This cover closes the underside of a small waterproof servo and takes the heads of the screws that hold the whole case together. Take z = 0 at its outside face and x = 0 at its middle.

- Middle case: meets it at z 5.1, where this cover's outline is 23.9 × 12 with 1.2 corners. The middle case's own draft brings it down to 23.7 × 11.8 there, so the cover stands out by 0.1 all round. Four lips hang 0.7 below the seam at x −7.6 and 2.8, their outer faces 1.45 in from this cover's long sides.
- Lead boot: soft, in a notch 4.9 wide at the middle of the middle case's −x end, open at the seam. Its neck hangs 0.15 below the seam until this cover's rim squeezes it, and the cord seals against it there. Outside, its collar, 6.2 wide, reaches 0.4 below the seam and presses on this cover's end.
- Screws: four, 1.2 × 18, heads 1.7 × 0.8, at x ±10.5, y ±4.55. They must bite about 3 mm into a part that starts at z 16.1. Heads may not stand out.
- Seal: an oval cord 0.5 wide and 0.9 high, its line 0.68 in from the sides and passing inside the screws, 1.2 from their centres.
- Circuit board: 18 × 8.9 with 1.6 chamfers at its corners, which clear the screw posts, centred at x −0.15, underside at z 2.3, solder tails 0.5 long below it.

It gets hosed down. Make 100,000 a year.

The screws fix the first height: with 18 mm of shank and 3 mm of bite, the heads must seat at z 1.1. Counterbores of 2.1 take them there and leave them 0.3 below the face.

The rim is 1.4 wide because it has to hold a 0.64 groove with land on both sides. The groove is 0.65 deep, so the cord stands 0.25 proud and is squeezed by 28%. Six pairs of small ribs pinch the cord, so it stays put while the cover is brought up from below. As the groove passes inside the screws, their holes need no seals.

The floor is 1 mm, which leaves 1.3 mm under the board. Two ledges stand 0.25 below the board's long edges and catch it if it is pushed down.

I mould it in PA6-GF30, which stays stiff between the corner screws where the cord pushes back. The sides have 0.5° of draft, and the outer bottom edge is rounded by 0.3.

The model, in FreeCAD:

```python
"""Bottom cover."""

import math
import FreeCAD as App
import Part
from FreeCAD import Vector

LENGTH, WIDTH, CORNER, EDGE, BLEND, DRAFT = 23.9, 12, 1.2, 0.3, 0.15, 0.5
LOW_SEAM = 5.1
TOP_SEAM = 16.1
DIMPLE_D, DIMPLE_DEEP, PIP_D = 2.5, 0.25, 0.9
SCREW_X = 10.5
SCREW_Y = 4.55
COUNTERBORE_D = 2.1
HEAD_SEAT = 1.1
CLEAR_D = 1.35
COVE = 0.25
COVER_WALL, COVER_POST_R, FLOOR, LEDGE_GAP = 1.4, 1.9, 1, 0.25
DECK_T = 1
RIB_T = 0.8
GROOVE_W = 0.64
GROOVE_DEEP = 0.65
CORD_INSET, CORD_SWERVE, CORD_BEND = 0.68, 1.2, 0.55
PINCH_GAP, PINCH_PITCH = 0.44, 8
MOTOR_L = 12
BOARD_L = 18
BOARD_W = 8.9
BOARD_T = 0.8
DECK_Z = TOP_SEAM - DECK_T
BOARD_TOP = DECK_Z - MOTOR_L
SCREW_PLACES = [(x, y) for x in (-SCREW_X, SCREW_X) for y in (-SCREW_Y, SCREW_Y)]


def ring(points, x, y, z):
    """A closed wire with the same arcs, given from (x, y), mirrored into each corner."""
    corners = []
    for sx, sy in ((1, 1), (-1, 1), (-1, -1), (1, -1)):
        corner = [Vector(sx * (x + p.x), sy * (y + p.y), z) for p in points]
        corners.append(corner if sx == sy else corner[::-1])
    edges = []
    for i, corner in enumerate(corners):
        edges.append(Part.LineSegment(corners[i - 1][-1], corner[0]).toShape())
        for j in range(0, len(corner) - 1, 2):
            edges.append(Part.Arc(*corner[j:j + 3]).toShape())
    return Part.Wire(edges)


def case_outline(z, inset=0):
    r = CORNER - inset
    points = [Vector(r, 0, 0), Vector(r, r, 0) / math.sqrt(2), Vector(0, r, 0)]
    return ring(points, LENGTH / 2 - CORNER, WIDTH / 2 - CORNER, z)


def room_outline(z, inset, post_r, corner=EDGE):
    """The case's plan less a wall, with a screw post in each corner."""
    # Points from the screw's centre; the walls are equally far from it in x and y
    wall = LENGTH / 2 - inset - SCREW_X
    reach = post_r + corner
    bend = Vector(wall - corner, -math.sqrt(reach**2 - (wall - corner)**2), 0)
    middle = Vector(1, 0, 0) - bend / reach
    half = [
        Vector(wall, bend.y, 0),
        bend + middle * (corner / middle.Length),
        bend * (post_r / reach),
    ]
    points = half + [Vector(-post_r, -post_r, 0) / math.sqrt(2)]
    points += [Vector(p.y, p.x, 0) for p in reversed(half)]
    return ring(points, SCREW_X, SCREW_Y, z)


def narrowing(depth):
    return depth * math.tan(math.radians(DRAFT))


def drafted(low, high, edge):
    """A prism that narrows downwards by the draft, its low edges rounded."""
    prism = Part.makeLoft([low, high], True, True)
    z = low.BoundBox.Center.z
    return prism.makeFillet(edge, [e for e in prism.Edges if abs(e.CenterOfMass.z - z) < 0.01])


def gasket_line(z, side=0):
    """The gasket's centre line: along the walls, and inside the screws so that these need no seals."""
    return room_outline(z, CORD_INSET - side, CORD_SWERVE - side, CORD_BEND + side)


def gasket_groove():
    """Six pairs of ribs pinch the cord, so that it stays where it is laid."""
    z = LOW_SEAM - GROOVE_DEEP
    up = Vector(0, 0, GROOVE_DEEP)
    groove = Part.Face(gasket_line(z, GROOVE_W / 2)).extrude(up)
    groove = groove.cut(Part.Face(gasket_line(z, -GROOVE_W / 2)).extrude(up))
    ribs = []
    for x in (-PINCH_PITCH, 0, PINCH_PITCH):
        for line_y in (-(WIDTH / 2 - CORD_INSET), WIDTH / 2 - CORD_INSET):
            for side in (-1, 1):
                y = line_y + side * (PINCH_GAP / 2 + EDGE)
                ribs.append(Part.makeCylinder(EDGE, GROOVE_DEEP, Vector(x, y, z)))
    return groove.cut(ribs)


def pip_dimple():
    dimple = Part.makeCone(DIMPLE_D / 2, DIMPLE_D / 2 - DIMPLE_DEEP, DIMPLE_DEEP)
    return dimple.cut(Part.makeCylinder(PIP_D / 2, DIMPLE_DEEP))


def make_bottom_cover():
    cover = drafted(case_outline(0, narrowing(LOW_SEAM)), case_outline(LOW_SEAM), EDGE)
    cover = cover.cut(pip_dimple())
    for x, y in SCREW_PLACES:
        place = Vector(x, y, 0)
        hole = Part.makeCylinder(CLEAR_D / 2, LOW_SEAM + 1, place).multiFuse([
            Part.makeCylinder(COUNTERBORE_D / 2, HEAD_SEAT, place),
            Part.makeCone(COUNTERBORE_D / 2 + BLEND, COUNTERBORE_D / 2, BLEND, place),
        ])
        cover = cover.cut(hole)
    # Room, gasket groove, and two ledges under the board's edges
    d = narrowing(LOW_SEAM - FLOOR)
    room = drafted(
        room_outline(FLOOR, COVER_WALL + d, COVER_POST_R + d, EDGE - d),
        room_outline(LOW_SEAM, COVER_WALL, COVER_POST_R),
        COVE,
    )
    cover = cover.cut(room)
    cover = cover.cut(gasket_groove())
    ledges = [
        Part.makeBox(
            BOARD_L / 2, RIB_T, BOARD_TOP - BOARD_T - LEDGE_GAP - FLOOR,
            Vector(-BOARD_L / 4, y - RIB_T / 2, FLOOR),
        )
        for y in (-BOARD_W / 2, BOARD_W / 2)
    ]
    return cover.multiFuse(ledges).removeSplitter()


result = make_bottom_cover()
Part.show(result)
```
